The last gear in each axle of a small crawler turns the shaft to both wheels, in a greased and closed case, with up to 5.1 N m either way; 20 are needed a year. It sits on an 8 mm shaft between two bearings whose faces are 20 mm apart and whose inner rings are 10.6 mm across, and a 3 mm cross pin 14 mm long drives it, 3.7 mm from the first bearing face. Its pinion has 11 teeth of module 0.8, shifted out by 0.35, lies 24.4 mm away and has teeth from 6.1 to 14.6 mm from that face; the ratio is 50 to 11. Two other wheels pass close by: one comes within 10.1 mm of the shaft's axis between 1.1 and 4.1 mm, the other within 7.6 mm between 14.6 and 19.1 mm.

With 50 teeth of module 0.8, the pitch radius is 20 mm and the tooth force 5.1 / 0.020 = 255 N. On a 6 mm face that bends the teeth with roughly 150 MPa, which 42CrMo4 carries without hardening. The teeth are shifted in by 0.35, to match the pinion at the standard centre distance.

The neighbouring wheels decide the rest. The toothed disc lies between them, from 7 to 13 mm along the gear. Toward the first wheel the hub is 13 mm across, thick enough for the cross pin. Toward the second it shrinks to 10.4 mm. Both ends are 10.4 mm too, so they touch only the bearings' inner rings. The whole gear is 19.8 mm long, which leaves 0.1 mm at each end and needs no spacers.

The blank is turned and reamed, drilled with six 9 mm holes for lightness and one for the pin, and then hobbed.

CAD program (FreeCAD, mm):

```python
"""Spur gear. z = 0 is its end at the first bearing, 0.1 mm from that bearing's face.
CASE_IN (the two bearing faces) and SPUR_PIN_Y are measured from the middle of the axle."""

import math
import FreeCAD as App
import Part
from FreeCAD import Vector

EDGE = 0.3
PIN_D = 3
CASE_IN = (8, 28)
AXLE_MESH = (0.8, 11, 50)
SHIFT, BACKLASH = 0.35, 0.05  # each pinion is shifted out, and its wheel in
SPUR_W = 6
GEAR_FLOAT = 0.1
SPUR_BORE = 8
SPUR_PIN_Y, SPUR_HOLES, SPUR_HOLE_D, SPUR_HOLE_R = 11.7, 6, 9, 12

AXIS_Z = Vector(0, 0, 1)


def polar(radius, angle, z=0):
    return Vector(radius * math.cos(math.radians(angle)), radius * math.sin(math.radians(angle)), z)


def tip_d(module, teeth, shift):
    return round(module * (teeth + 2 + 2 * shift), 2)


def wheel_of(mesh):
    return mesh[0], mesh[2], -SHIFT


def length(steps):
    return round(sum(step[1] for step in steps), 3)


SPUR = [(10.4, 0.8), (13, 6.2), (tip_d(*wheel_of(AXLE_MESH)), SPUR_W), (10.4, 6.8)]


def corners(steps, inside=False, edge=EDGE):
    """(radius, z) along a stepped round. Standing corners and a bore's mouths get a lead-in; a thread relief gets a ramp on its thread's side."""
    way = 1 if inside else -1
    radii = [99 if inside else 0, *(d / 2 for d, _ in steps), 99 if inside else 0]
    points, z = [], 0
    for k, (_, long) in enumerate(steps, 1):
        r = radii[k]
        for end, side in ((z, -1), (z + long, 1)):
            other = radii[k + side]
            drop = way * (other - r)
            in_relief = not inside and r < min(radii[k - 1], radii[k + 1])
            by_relief = not inside and 0 < other < r < radii[k + 2 * side]
            if in_relief and other < radii[k - side]:
                pair = [(r, end - side * 1.5 * (other - r))]
            elif drop > 0 and r > 0 and not by_relief and (not inside or other == 99):
                c = min(edge, drop / 2, long / 4)
                pair = [(r, end - side * c), (r + way * c, end)][::side]
            else:
                pair = [(r, end)]
            points += [p for p in pair if not points or math.dist(p, points[-1]) > 1e-6]
        z += long
    return [(round(r, 4), round(z, 4)) for r, z in points]


def half_section(steps, bore, angle=0):
    """Half the section of a turned piece, at an angle about z; bore is a diameter."""
    outline = corners(steps) + corners([(bore, length(steps))], True)[::-1]
    points = [polar(r, angle, z) for r, z in outline]
    return Part.Face(Part.makePolygon(points + points[:1]))


def tooth_gaps(module, teeth, shift, z, width):
    """The gaps of an involute gear of 20 degrees, with a tooth on +x."""
    pitch_r, pressure = module * teeth / 2, math.radians(20)
    base_r, root_r, top_r = pitch_r * math.cos(pressure), pitch_r - module * (1.25 - shift), pitch_r + module * (1.1 + shift)
    half_tooth = (module * (math.pi / 2 + 2 * shift * math.tan(pressure)) - BACKLASH) / (2 * pitch_r) + math.tan(pressure) - pressure
    start = max(base_r, root_r)
    flank = []
    for r in (start + (top_r - start) * f for f in (0, 0.4, 1)):
        roll = math.acos(min(1, base_r / r))
        flank.append((r, math.degrees(math.pi / teeth - half_tooth + math.tan(roll) - roll)))
    left = [polar(r, a, z) for r, a in flank]
    right = [polar(r, -a, z) for r, a in flank]
    root_left, root_right = polar(root_r, flank[0][1], z), polar(root_r, -flank[0][1], z)

    edges = [Part.LineSegment(root_right, root_left).toShape()]
    if start > root_r:
        edges.append(Part.LineSegment(root_left, left[0]).toShape())
    edges.append(Part.Arc(*left).toShape())
    peak = Vector(top_r + module / 2, 0, z)
    edges.append(Part.LineSegment(left[-1], peak).toShape())
    edges.append(Part.LineSegment(peak, right[-1]).toShape())
    edges.append(Part.Arc(*right[::-1]).toShape())
    if start > root_r:
        edges.append(Part.LineSegment(right[0], root_right).toShape())
    gap = Part.Face(Part.Wire(edges)).extrude(Vector(0, 0, width))
    return [gap.rotated(Vector(0, 0, 0), AXIS_Z, (i + 0.5) * 360 / teeth) for i in range(teeth)]


def toothed(steps, k):
    """Where the teeth begin on step k of a blank, and their width."""
    return length(steps[:k]), steps[k][1]


# The section stands in a tooth gap, so that the seam splits no tooth
part = half_section(SPUR, SPUR_BORE, 180 / AXLE_MESH[2]).revolve(Vector(0, 0, 0), AXIS_Z, 360)

z, width = toothed(SPUR, 2)
part = part.cut(tooth_gaps(*wheel_of(AXLE_MESH), z, width))

holes = [
    Part.makeCylinder(SPUR_HOLE_D / 2, length(SPUR) + 2, polar(SPUR_HOLE_R, i * 360 / SPUR_HOLES, -1))
    for i in range(SPUR_HOLES)
]
pin_z = SPUR_PIN_Y - CASE_IN[0] - GEAR_FLOAT
holes.append(Part.makeCylinder(PIN_D / 2, 20, Vector(0, -10, pin_z), Vector(0, 1, 0)))

result = part.cut(holes)
Part.show(result)
```
